A small positioning antenna must stand above the avionics deck of a spray-washing aircraft, with its base 42 mm over the deck. The deck is a 2 mm plate with a 5.5 mm hole on the antenna's axis, reached from below by an M5 x 10 screw. A rubber lip lies along the deck's front edge; its straight inner edge passes 14.7 mm from the antenna's axis. The antenna weighs 35 g, is 32 mm across at its base and has an M8 thread 12 mm deep. Its 3 mm lead leaves the base 12 mm from the axis and runs down beside the support. A shock of 10 g makes 3.4 N at the antenna. 200 are needed a year, for use inside a canopy that keeps off the jet.

Everything here lies on one axis, so the mast is turned from 6061 bar: stem and stud first, then the tapped foot.

The stem is 16 mm across. The lead's near side is 10.5 mm from the axis, so 2.5 mm stays free. The foot widens to 26 mm to spread the load on the thin deck, and still stays 1.7 mm clear of the rubber lip. A cone joins foot and stem within 14 mm of the deck.

The M8 stud is 10 mm long and so can't bottom in the 12 mm thread. A relief 6.2 mm across and 2 mm long at its root lets the antenna seat on the shoulder. The foot has 10 mm of M5 thread, of which the screw uses 8.

Strength isn't the limit: 3.4 N some 42 mm above the relief gives about 6 MPa. The mast is anodised black.

CAD program (CadQuery, mm):

```python
"""Front mast."""

import cadquery as cq

PITCH = {3: 0.5, 4: 0.7, 5: 0.8, 6: 1.0, 8: 1.25}
SHEET_T = 2
HUB_Z, HUB_GAP = 696, 56
UPPER_Z = HUB_Z + HUB_GAP / 2
DECK_Z = UPPER_Z + SHEET_T
MAST_D = 16
MAST_FOOT_D = 26
HELIX_Z = 768
HELIX_STUD = 8
HELIX_STUD_L = 10
MAST_HOLE_D = 5
MAST_HOLE_THREAD = 10
MAST_HOLE_DEPTH = MAST_HOLE_THREAD + 3 * PITCH[MAST_HOLE_D]
FRONT_RELIEF_D = 6.2
FRONT_RELIEF_L = 2

height = HELIX_Z - DECK_Z

FRONT_MAST = [
    (0, 0),
    (MAST_FOOT_D / 2, 0),
    (MAST_FOOT_D / 2, 3),
    (MAST_D / 2, 14),
    (MAST_D / 2, height),
    (FRONT_RELIEF_D / 2, height),
    (FRONT_RELIEF_D / 2, height + FRONT_RELIEF_L),
    (HELIX_STUD / 2, height + FRONT_RELIEF_L),
    (HELIX_STUD / 2, height + HELIX_STUD_L - 1),
    (HELIX_STUD / 2 - 1, height + HELIX_STUD_L),
    (0, height + HELIX_STUD_L),
]

mast = cq.Workplane("XZ").polyline(FRONT_MAST).close().revolve(360, (0, 0), (0, 1))

# a blind thread ends in its core hole
thread = cq.Workplane("XY").circle(MAST_HOLE_D / 2).extrude(MAST_HOLE_THREAD)
core = cq.Workplane("XY").circle((MAST_HOLE_D - PITCH[MAST_HOLE_D]) / 2).extrude(MAST_HOLE_DEPTH)

result = mast.cut(thread).cut(core)
```
